The swinging head of a heat press turns and slides on one upright column. Heights below are from the column's lower end.

- **Socket:** bore 44.00 mm, 62 mm deep, with two opposed M6 threaded holes 20 mm up. The column may end up at any angle in it.
- **Head:** a greased sleeve with a 44.4 mm bore turns fully and slides 89 mm.
- **Nut:** M38 x 1.5 outside, 24 mm long, top face at 281 mm. An M16 screw with a 24 mm washer on its end travels below it.
- At the lowest setting, parts 28 mm across stand 9 mm high on the nut, with the sleeve's closed roof directly above them.
- Load: 3.5 kN upward, 208 mm from the axis.
- Users see and touch the surface.
- 20,000 a year.

Bending decides the section: 3,500 x 208 = 728 N m. I take 44.45 x 4.75 mm S355 tube and grind it to 44.3 mm, which gives 0.1 mm of play in the sleeve. At the socket's mouth the stress is about 150 MPa, against 355 MPa yield. The 34.95 mm bore clears the washer. Chrome plating gives a hard, clean sliding face.

The lower 63 mm is 44.04 mm across, a 0.04 mm press fit, with a lead-in at the end. A groove 6.6 mm wide and 41 mm across lies 20 mm up. It runs all the way round, so set screws find it at any angle.

The top is bored and threaded for the nut, 32 mm deep. The column ends at 289 mm, 8 mm above the nut. The parts on the nut drop into that mouth, and the sleeve's roof still clears the column by 1 mm.

CAD program (CadQuery, mm):

```python
"""Column. Pressed in until its lower end is flush with the socket's underside. Set screws enter the groove, however it is turned."""

import cadquery as cq

SOCKET_H = 62
SOCKET_BORE = 44
COLUMN_D, COLUMN_BORE, COLUMN_L, TIGHT = 44.3, 34.95, 289, 0.04  # ground from 44.45 x 4.75 tube
GROOVE_Z, GROOVE_W, GROOVE_D = 20, 6.6, 41  # for the socket's set screws
NUT_D = 38
NUT_H = 24
NUT_SINK = 8

r, inside, seat, floor = COLUMN_D / 2, COLUMN_BORE / 2, (SOCKET_BORE + TIGHT) / 2, COLUMN_L - NUT_SINK - NUT_H
column = (
    cq.Workplane("XZ")
    .polyline([(inside, 0), (seat - 1, 0), (seat, 2), (seat, SOCKET_H + 1), (r, SOCKET_H + 2), (r, COLUMN_L - 1), (r - 1, COLUMN_L),
               (NUT_D / 2, COLUMN_L), (NUT_D / 2, floor), (inside, floor)])
    .close()
    .revolve(360, (0, 0, 0), (0, 1, 0))
)
groove = (
    cq.Workplane("XY", origin=(0, 0, GROOVE_Z - GROOVE_W / 2))
    .circle(COLUMN_D / 2)
    .circle(GROOVE_D / 2)
    .extrude(GROOVE_W)
)

result = column.cut(groove)
```
